- Job: the glowing red right eye of a toy spider, lit from behind.
- Datum: the lamp's axis, which runs sideways. x is rearward, z up, y outward from the head's middle plane.
- Lamp: 3 mm LED with a 3.8 mm flange. The flange's front face is at y = 19.5, the tip at y = 23.7.
- Face mask: inner surface at y = 26.1 on the axis, outer at y = 27.9. It curves as a dome centred at x = 26.5, z = -21, with half axes of 45 forward, 36 sideways and 46 up.
- Opening in the mask (x, z): (-8.7, -0.6), (-6.5, 1.9), (-3, 3.7), (3.1, 4), (5.9, 2.7), (7.8, 0.9), (4.9, -1.6), (1.5, -3), (-2.3, -3.7), (-6.1, -3.2). This is its size at y = 25.6; it grows outward by 0.26% per millimetre.
- It goes in from behind and must not push out through the face.
- Indoor toy, handled by children, splashed with water.
- 100,000 a year.

The eye has to pass red light, fill a curved opening and hold its lamp in line. Red-tinted polycarbonate does this in one injection moulding and takes knocks.

- The window is about 2.5 mm thick and ends just below the mask's outer surface, so the mask takes the scrapes.
- Its sides taper outward from behind, which guides it into the opening and gives the mould its draft. The window's outline is set 0.2 mm rearward; flange and tube are not. This leaves about 0.2 mm of room at the front point, measured at the mask's inner edge, and 0.3 mm at the rear point. Without the shift the front point would have next to no room: about 0.01 mm, against 0.5 mm at the rear.
- A flange about 1.15 mm thick runs behind the mask. It overlaps the opening by 0.6 mm above and below and about 1.8 mm at the front corner and 1 mm at the rear, so the lens cannot be pushed out and has a face for adhesive.
- A tube on the back starts at y = 19.5, where the lamp's flange stops against it. Its 3.06 mm bore is 5 mm deep, which leaves 0.8 mm before the lamp's tip.

The part in CadQuery (millimetres):

```python
"""Right lens. The lamp's axis lies at x = -16.5, z = 47 here; y is the brief's, and all axes point the same way."""

import cadquery as cq

GAP = 0.1  # from the head's dome out to the mask's inner surface
SEAM = 26  # height of the dome's foot
HEAD = (10, 45, 40, 36, 46, 2.05, 2.3, 2.45)
DOME_LEAN = 0.03  # draft at the rim, as a share of the radius
EYE = [(-25.2, 46.4), (-23, 48.9), (-19.5, 50.7), (-13.4, 51), (-10.6, 49.7), (-8.7, 47.9), (-11.6, 45.4), (-15, 44), (-18.8, 43.3), (-22.6, 43.8)]
EYE_X, EYE_Z = -16.5, 47
WINDOW_SHIFT = 0.2  # rearward; gives the window's front point room in the mask's opening


def mirrored(half):
    """A whole plan from the half that starts and ends on the x axis."""
    return half + [(x, -y) for x, y in half[-2:0:-1]]


def handle(n):
    """Length of the Bezier handles that give a quarter of a superellipse of exponent n."""
    return (8 * 2 ** (-1 / n) - 4) / 3


def plan(shape, out=0, size=1):
    """Poles of a dome's outline in plan, grown by out."""
    x, front, rear, half, _, n_front, n_rear, _ = shape
    f, r = handle(n_front), handle(n_rear)
    quarters = mirrored([(1, 0), (1, r), (r, 1), (0, 1), (-f, 1), (-1, f), (-1, 0)])
    return [(x + c * size * ((rear if c > 0 else front) + out), s * size * (half + out)) for c, s in quarters]


def dome(shape, out=0):
    """The band of a dome at the height of the eyes, grown by out all round."""
    k, crest = handle(shape[7]), 0.03
    rows = (1, 0), (1 - DOME_LEAN * k, k), (k - DOME_LEAN - crest / 3, 1), (crest, 1)
    sections = []
    for i in range(8):
        t = 0.14 + 0.04 * i  # from about z = 38 to z = 56
        weights = (1 - t) ** 3, 3 * t * (1 - t) ** 2, 3 * t**2 * (1 - t), t**3
        size = sum(w * row[0] for w, row in zip(weights, rows))
        rise = sum(w * row[1] for w, row in zip(weights, rows))
        z = SEAM + rise * (shape[4] + out)
        poles = [cq.Vector(x, y, z) for x, y in plan(shape, out, size)]
        poles.append(poles[0])
        sections.append(cq.Wire.assembleEdges([cq.Edge.makeBezier(poles[j : j + 4]) for j in range(0, 12, 3)]))
    return cq.Workplane(obj=cq.Solid.makeLoft(sections))


def eye_outline(size=1):
    points = [(EYE_X + (x - EYE_X) * size, EYE_Z + (z - EYE_Z) * size) for x, z in EYE]
    return [points[:6], points[5:] + points[:1]]


def eye_loft(sections, shift=0):
    """A solid through eye outlines, each given by its y and size."""
    wires = [
        cq.Wire.assembleEdges([cq.Edge.makeSpline([cq.Vector(x + shift, y, z) for x, z in run]) for run in eye_outline(size)])
        for y, size in sections
    ]
    return cq.Workplane(obj=cq.Solid.makeLoft(wires, True))


LAMP_SEAT = 19.5  # y of the eye lamp's flange

window = eye_loft([(12, 1), (40, 0.92)], WINDOW_SHIFT).intersect(dome(HEAD, 1.4))
rim = eye_loft([(12, 1.2), (40, 1.1)])
flange = rim.intersect(dome(HEAD, GAP / 2))  # flange behind the mask

# lamp socket
socket = cq.Workplane(
    obj=cq.Solid.makeCone(5.2 / 2, 5.5 / 2, 32 - LAMP_SEAT, cq.Vector(EYE_X, LAMP_SEAT, EYE_Z), cq.Vector(0, 1, 0))
).intersect(dome(HEAD, -0.5))
bore = cq.Workplane("XZ", origin=(EYE_X, LAMP_SEAT, EYE_Z)).circle(3.06 / 2).extrude(-5)

result = window.union(flange).cut(dome(HEAD, -1.1)).union(socket).cut(bore)
```
